Bottles weighing up to 5 kg in all stand on this floor, which is carried to a machine by hand and set down on a 305 mm square table. It should cover the table and come to rest in the same place each time.

From the table's centre, x right and y rearward, two cones stand at x -98 and x 90, both at y -10. Each has a 12 mm base and rises 10 mm. Two side stops have their faces at x 152.5 and reach 11 mm above the table. Four 6 mm posts, threaded M3 in their ends, stand on the floor at x -98 and 90, y -145.5 and 125.5, and hold the bottle guide above. Expect spills; 40 are needed each year.

The floor must repeat its place without binding, so each neighbour gets one job. The left cone enters a round 12.2 mm hole and fixes the position. The right one enters a slot, 12.2 mm wide and 14.2 long in x, which stops rotation but allows 1 mm of error in spacing each way.

The side stops only guide. The floor is 304.4 mm wide, which leaves 0.3 mm beside them, more than the 0.1 mm of play at the cones. A 3 mm bevel along the lower right edge helps it slip down past them.

It's 6 mm PVC, which stands spills, and the table supports it when in use. The posts are screwed from below, and 90 degree countersinks of 6.8 mm sink the M3 heads flush so that the floor lies flat. Countersinks and bevel are both on the underside, so the sheet is routed with that face up in one clamping.

The part in FreeCAD (millimetres):

```python
"""Tray floor. The bottles stand on it. A hole and a slot take the table's two cones."""

import FreeCAD as App
import Part
from FreeCAD import Vector

M3_CLEAR = 3.4
TABLE = 305
FLOOR_T, FLOOR_PLAY, FLOOR_BEVEL = 6, 0.3, 3  # the tray's floor lies on the table, beside two angles
TRAY_D = 285
TRAY_Y = -10
PITCH_X = 47
GRID_X = -4
M3_SINK = 6.8
POST_INSET = 7
POSTS = [(GRID_X + sx * 2 * PITCH_X, sy * (TRAY_D / 2 - POST_INSET)) for sx in (-1, 1) for sy in (-1, 1)]
LOCATOR_HOLE = 12.2
LOCATOR_SLOT = 2
LOCATORS = [(GRID_X + s * 2 * PITCH_X, TRAY_Y) for s in (-1, 1)]
FLOOR_POSTS = [(x, y + TRAY_Y) for x, y in POSTS]


def slot(x, y, length, width, height):
    """A slot along x, with its length from centre to centre."""
    a, r = length / 2, width / 2
    wire = Part.Wire([
        Part.LineSegment(Vector(-a, -r, 0), Vector(a, -r, 0)).toShape(),
        Part.Arc(Vector(a, -r, 0), Vector(a + r, 0, 0), Vector(a, r, 0)).toShape(),
        Part.LineSegment(Vector(a, r, 0), Vector(-a, r, 0)).toShape(),
        Part.Arc(Vector(-a, r, 0), Vector(-a - r, 0, 0), Vector(-a, -r, 0)).toShape(),
    ])
    return Part.Face(wire).extrude(Vector(0, 0, height)).translated(Vector(x, y, 0))


# The section across y, with the bevel under the +x side
x1 = TABLE / 2 - FLOOR_PLAY
section = [(-x1, 0), (x1 - FLOOR_BEVEL, 0), (x1, FLOOR_BEVEL), (x1, FLOOR_T), (-x1, FLOOR_T), (-x1, 0)]
profile = Part.makePolygon([Vector(x, -TABLE / 2, z) for x, z in section])
floor = Part.Face(profile).extrude(Vector(0, TABLE, 0))

floor = floor.cut(Part.makeCylinder(LOCATOR_HOLE / 2, FLOOR_T, Vector(*LOCATORS[0], 0)))
floor = floor.cut(slot(*LOCATORS[1], LOCATOR_SLOT, LOCATOR_HOLE, FLOOR_T))

# Screw holes, countersunk from below at 90 degrees
for x, y in FLOOR_POSTS:
    floor = floor.cut(Part.makeCylinder(M3_CLEAR / 2, FLOOR_T, Vector(x, y, 0)))
    floor = floor.cut(Part.makeCone(M3_SINK / 2, M3_CLEAR / 2, (M3_SINK - M3_CLEAR) / 2, Vector(x, y, 0)))

result = floor.removeSplitter()
Part.show(result)
```
